An isolating valve on a vacuum instrument is worked by hand through a quarter turn, at up to 1 N m. We need its knob, 60 a year. The user should see from across the bench whether the valve is shut.

Datum: the shaft's axis and the knob's underside, which runs 0.15 mm above a fixed bronze face. The shaft is 7.97 mm thick and stands 12 mm into the knob. Its last 8 mm has a flat, 3 mm from the axis, that faces across the beam when the valve is shut.

The fixed face has an arc groove of 9 mm mean radius, 4.5 mm deep. A 3 mm dowel, 12 mm long, must stand in it to end the turn. It sits on the side opposite the shaft's flat.

A radius of 25 mm round the axis is free, and outward there is no limit. Room air, 100 °C bakes.

A bar-shaped knob shows its position by itself: it lies across the beam when shut and along it when open. I mill it from 6061-T6 and anodise it black.

It is 27 mm wide, 12 mm thick and 40 mm tall. Finger and thumb at its edges need 1 N m / 27 mm ≈ 37 N each, and its corners sweep only 14.8 mm from the axis. The outer end is slightly crowned, and one broad face has an engraved line with a ring.

The shaft's bore is 8 mm, reamed 12.5 mm deep, with 2 mm of wall at the broad faces. An M4 set screw comes in from the narrow edge, 8 mm up, at the middle of the flat. There it has 9.5 mm of metal for its thread.

The stop dowel is pressed 8 mm deep into a 2.98 mm hole, 9 mm from the axis. That leaves 4 mm standing out, of which 3.85 mm enters the groove.

The part in build123d (millimetres):

```python
"""Isolation knob."""

from build123d import *

PRESS = 0.02
REAM_STOCK, PILOT_OVER = 0.2, 1  # a reamed hole's pilot is so much narrower and deeper
TICK_TOOL = 1
PIN_D = 3
GUIDE_D = 8
STOP_R = 9
STOP_IN = 8
SHAFT_FLAT_L = 8
SHAFT_IN = 12
SHAFT_HOLE, KNOB_SET_Z = SHAFT_IN + 0.5, SHAFT_IN - SHAFT_FLAT_L / 2
KNOB_W, KNOB_T, KNOB_L, KNOB_CROWN = 27, 12, 40, 2
MARK_Y, MARK_L, MARK_EYE, MARK_EYE_D, MARK_DEPTH = -6.3, 28, 21, 3, 0.5
DOWN = (Align.CENTER, Align.CENTER, Align.MAX)
ALONG_Y = Rot(-90, 0, 0)
FLIP = Rot(180, 0, 0)


def hole(d, depth):
    Cylinder(d / 2, depth, align=DOWN, mode=Mode.SUBTRACT)


def reamed(d, depth):
    hole(d, depth)
    hole(round(d - REAM_STOCK, 1), depth + PILOT_OVER)


with BuildPart() as knob:
    with BuildSketch(Plane.YZ):
        with BuildLine():
            corner = KNOB_L - KNOB_CROWN
            sides = Polyline((-KNOB_W / 2, corner), (-KNOB_W / 2, 0), (KNOB_W / 2, 0), (KNOB_W / 2, corner))
            ThreePointArc(sides @ 1, (0, KNOB_L), sides @ 0)
        make_face()
    extrude(amount=KNOB_T / 2, both=True)
    with BuildSketch(Plane.YZ.offset(KNOB_T / 2)):
        with Locations((MARK_Y, MARK_EYE)):
            SlotCenterToCenter(MARK_L, TICK_TOOL, rotation=90)
            Circle((MARK_EYE_D + TICK_TOOL) / 2)
            Circle((MARK_EYE_D - TICK_TOOL) / 2, mode=Mode.SUBTRACT)
    extrude(amount=-MARK_DEPTH, mode=Mode.SUBTRACT)
    with Locations(FLIP):
        reamed(GUIDE_D, SHAFT_HOLE)
    with Locations(Pos(0, -STOP_R) * FLIP):
        reamed(PIN_D - PRESS, STOP_IN)
    with Locations(Pos(0, KNOB_W / 2, KNOB_SET_Z) * ALONG_Y):
        hole(4, KNOB_W / 2)

result = knob.part
```
